Background: a cleaning robot's wheel drive has a two-part housing, and this is the part next to the wheel. Datum: the motor's face on its axis, x along the gear train, y vertical, z towards the wheel, in mm.

- It closes a tray with a rim at z 18.4, 24.4 wide, x -12.2 to 63.7, with 2.6 screws at x -8 and 60.
- It steadies three 2 mm pins at x 11.75, 23.5 and 35.25, ending at z 13, 16 and 19. The gears on them end at z 9.6, 13 and 16.4 and need 0.2 of end play.
- A 7 mm acetal shaft at x 47 turns at up to 83 rpm and presses with up to 123 N; in plain driving, with a robot of 750 g, it is under 10 N. Its collar ends at z 17.2 and needs the same play.
- The wheel starts at z 21.5 and is hollow within 34 across, with its hub from z 24.7 and its ribs from z 25.5. A ring on it, bore 16.1 and 18.4 outside, is there for a dust seal.
- Chassis screws stand upright at x 5.5, z 26.5 and at x 69, z 11.9.
- It also walls off the wheel's room from the inside, as far as x 74. A housing wall with 100 N stands on its upper edge.
- It serves left and right. 400,000 a year.

The 123 N on the shaft decides the middle of the part. A plain bush 7.1 mm long passes through the plate, so the mean pressure is 123 / (7 x 7.1) = 2.5 MPa. It is higher at the outer edge, which a load test must prove. In plain driving it is under 10 / (7 x 7.1) = 0.2 MPa, and at 83 rpm the shaft slides at 0.03 m/s, so moulded ABS can serve as the bearing for acetal.

Round the bush stands a lip, 14.8 mm across at its end. It enters the wheel's ring with about 0.6 mm all round and makes a labyrinth without rubbing.

The plate is 1.6 mm thick. It runs on past the tray to x 74, so one piece is both cover and inner wall of the wheel's room. Low ribs centre it in the tray, and three bosses with 2.15 mm holes catch the pins, which are tight only at their other end.

Two gusseted feet lie in the middle plane, so the part works either way up. It is injection moulded and parted through the plate.

The model, in build123d:

```python
"""Gear cover."""

from math import radians, tan
from build123d import *

SIDES = (-1, 1)  # left, right
THIN = 1.6
RIB = 1.2
DRAFT, CORE_DRAFT = 1, 0.7
PILOT = 2.1
CLEAR = 2.9
PIN_FREE = 2.15
MODULE = 0.5
PINION_N = 12
GEAR_N = 35
GEAR_FACE, GEAR_L, FIRST_GEAR, GEAR_STEP, END_PLAY = 2.6, 6.4, 3.2, 3.4, 0.2
STAGE = MODULE * (PINION_N + GEAR_N) / 2
PIN_L, PIN_BOSS = 12, 4.2
SHAFT_D = 7
SHAFT_PLAY = 0.2
COLLAR_H = 1.2
DRIVE_L = 5
WHEEL_X = 95
MODULE_X = 67.5
CASE_R = 12.2
CASE_H = 18.4
AXLE = 4 * STAGE
CASE_SCREWS = (-8, AXLE + 13)
COVER_EAR = 5.5
NOSE_EAR = AXLE + 22
NOSE_END = AXLE + 27
EAR_W, EAR_T, EAR_REACH, GUSSET_H = 9, 2.8, 6.5, 18
WHEEL_WEB_Z = 2.2
WHEEL_SHAFT_END = WHEEL_X + WHEEL_WEB_Z - MODULE_X


def lean(height, angle=DRAFT):
    return abs(height) * tan(radians(angle))


def drafted(outline, root, tip, angle=DRAFT):
    """An outline raised or hung from level root, narrowing towards level tip."""
    with BuildPart() as feature:
        way = 1 if tip > root else -1
        extrude(outline, amount=abs(tip - root), dir=(0, 0, way))
        draft([face for face in feature.faces() if abs(face.normal_at().Z) < 0.5], Plane((0, 0, 0), z_dir=(0, 0, way)), angle)
    return feature.part.moved(Pos(0, 0, root))


def block(x, y, root, tip, w, l, r=0, angle=DRAFT):
    """A drafted pad, rib or pocket that is w by l at its tip, with corners r."""
    more = lean(tip - root, angle)
    with BuildSketch() as outline, Locations((x, y)):
        if not r:
            Rectangle(w + 2 * more, l + 2 * more)
        elif 2 * r < min(w, l):
            RectangleRounded(w + 2 * more, l + 2 * more, r + more)
        else:
            SlotOverall(max(w, l) + 2 * more, min(w, l) + 2 * more, rotation=0 if w > l else 90)
    return drafted(outline.sketch, root, tip, angle)


def post(x, y, root, tip, d, angle=CORE_DRAFT):
    """A drafted boss or cored hole that is d across at its tip."""
    radii = [d / 2 + lean(tip - root, angle), d / 2]
    return Solid.make_cone(*(radii if tip > root else radii[::-1]), abs(tip - root), Plane((x, y, min(root, tip))))


def bore(x, y, z0, z1, d):
    return Solid.make_cylinder(d / 2, abs(z1 - z0), Plane((x, y, min(z0, z1))))


def taper(x, y, root, tip, d):
    """A drafted journal or bore that is d across at its middle."""
    return post(x, y, root, tip, d - lean(tip - root, CORE_DRAFT))


def pilot(x, y, mouth, end, d=PILOT):
    """A cored hole with its lead-in chamfer: a short seat is straight, a deep one drafted."""
    hole = taper(x, y, mouth, end, d) if abs(end - mouth) > 3.5 else bore(x, y, mouth, end, d)
    return [hole, post(x, y, mouth, mouth + (0.5 if end > mouth else -0.5), d - 0.3, 45)]


def cut(*tools):
    add(list(tools), mode=Mode.SUBTRACT)


def gear_level(stage):
    return FIRST_GEAR + (stage - 1) * GEAR_STEP


def pin_level(stage):
    return 1 + (stage - 1) * 3


def ear(x, root, way):
    """A slotted foot between two gussets, in the module's middle plane, so that one module serves left and right."""
    screw, tip = root + way * EAR_REACH, root + way * (EAR_REACH + 4)
    with BuildPart() as foot:
        add([block(x + side * (EAR_W - RIB) / 2, 0, root, tip, RIB, GUSSET_H + 1, angle=CORE_DRAFT) for side in SIDES])
        with BuildSketch(Plane.YZ.offset(x)):
            Polygon((-GUSSET_H / 2, root), (GUSSET_H / 2, root), (2, tip), (-2, tip), align=None)
        extrude(amount=EAR_W, both=True, mode=Mode.INTERSECT)
        add(block(x, 0, root, tip, EAR_W - RIB, EAR_T - 2 * lean(5, CORE_DRAFT), angle=CORE_DRAFT))
        cut(block(x, 0, tip, screw, CLEAR + 0.1, 4))
        with Locations((x, 0, screw)):
            Cylinder(CLEAR / 2, 4, rotation=(90, 0, 0), mode=Mode.SUBTRACT)
    return foot.part


outside = CASE_H + THIN
bush = (gear_level(4) + GEAR_FACE + COLLAR_H + END_PLAY, WHEEL_SHAFT_END - DRIVE_L - END_PLAY)
with BuildPart() as cover:
    with BuildSketch(Plane.XY.offset(CASE_H)):  # it runs on past the case as the inner wall of the wheel's arch
        Circle(CASE_R)
        Rectangle(NOSE_END, 2 * CASE_R, align=(Align.MIN, Align.CENTER))
    extrude(amount=THIN)
    add(post(AXLE, 0, outside, bush[1], 14.8))  # dust lip
    cut(post(AXLE, 0, bush[1], outside, 12.3))
    add([post(AXLE, 0, CASE_H, bush[0], SHAFT_D + 3.2), post(AXLE, 0, outside, bush[1], SHAFT_D + 3.2), ear(COVER_EAR, outside, 1), ear(NOSE_EAR, CASE_H, -1)])
    add([block(AXLE / 2, side * (CASE_R - THIN - 0.9), CASE_H, CASE_H - 1.5, AXLE - 6, 1.1, angle=8) for side in SIDES])
    for k in (1, 2, 3):
        top = gear_level(k) + GEAR_L + END_PLAY
        add(post(k * STAGE, 0, CASE_H, top, PIN_BOSS))
        seat = pin_level(k) + PIN_L + 0.1
        cut(*pilot(k * STAGE, 0, top, seat, PIN_FREE), *([post(k * STAGE, 0, outside, seat + RIB, 2)] if k < 3 else []))
    cut(*pilot(AXLE, 0, *bush, SHAFT_D + SHAFT_PLAY), *[bore(x, 0, CASE_H, outside, CLEAR) for x in CASE_SCREWS])

result = cover.part
```
